A fixed rear wheel of a mobile machine base runs outside a steel side wall, and this piece holds the outer end of its axle. From the wall's outer face, the wheel and its spacer need 34.4 mm, and an axle sleeve of that length is clamped by an M6 bolt. The axle is 38 mm above the floor and the wheel is 76 mm in diameter. The wall offers a weldable face from 31 to 69 mm above the floor, and its folded lower edge reaches down to 24 mm. The axle lies 45 mm ahead of the rear wall's inner face. Where the side wall bends round into the rear wall, with an outer radius of 6.8 mm, its steel starts only 34 mm above the floor. The wheel can carry 1,040 N, of which about 600 N reaches this end. Floors are concrete with joints, so nothing should hang low beside the wheel. The base needs two, or 10,000 a year.

The axle's outer end needs support from both sides of the wheel, so the housing is a U strap of 2.66 mm S355, 35 mm wide, pierced and folded from strip in a progressive die and welded to the wall by both legs. It is powder coated with the corner.

The strap is 90 mm long outside, which leaves about 4 mm before and behind the wheel. It stands 37.5 mm out, so its inner face is 34.8 mm from the wall and the sleeve slips in. Its lower edge lies 25 mm above the floor, with the 6.6 mm axle hole 13 mm higher.

Each leg takes 300 N on edge: 300 x 37.5 = 11 N m, or about 21 MPa over its full 35 mm. At the wall only the welded height counts: 29 mm on the front leg, and 26 mm on the rear leg, which ends on the corner's bend with a gap of up to 0.9 mm for the weld to fill. That makes about 30 and 38 MPa, still little for S355. Both legs must be welded, since one alone would also be twisted.

The model, in CadQuery:

```python
"""Wheel housing. A U strap: its back lies on z = 0, its legs rise to the wall.

On the base, x points up from the strap's lower edge, 25 mm above the floor.
"""

import cadquery as cq

THIN = 2.66
SHELF_Z = 24
WHEEL_D = 76
AXLE_HOLE = 6.6
AXLE_Z = WHEEL_D / 2
HOUSING_L, HOUSING_OUT, HOUSING_H, HOUSING_Z = 90, 37.5, 35, SHELF_Z + 1

inner, outer = HOUSING_L / 2 - THIN, 2 * THIN

cavity = (
    cq.Workplane("XY", origin=(0, 0, THIN))
    .box(HOUSING_H, 2 * inner, HOUSING_OUT - THIN, centered=(False, True, False))
    .edges("|X and <Z")
    .fillet(THIN)
)

strap = (
    cq.Workplane("XY")
    .box(HOUSING_H, HOUSING_L, HOUSING_OUT, centered=(False, True, False))
    .edges("|X and <Z")
    .fillet(outer)
    .cut(cavity)
    .faces("<Z")
    .workplane(origin=(AXLE_Z - HOUSING_Z, 0, 0))
    .hole(AXLE_HOLE)
)

result = strap
```
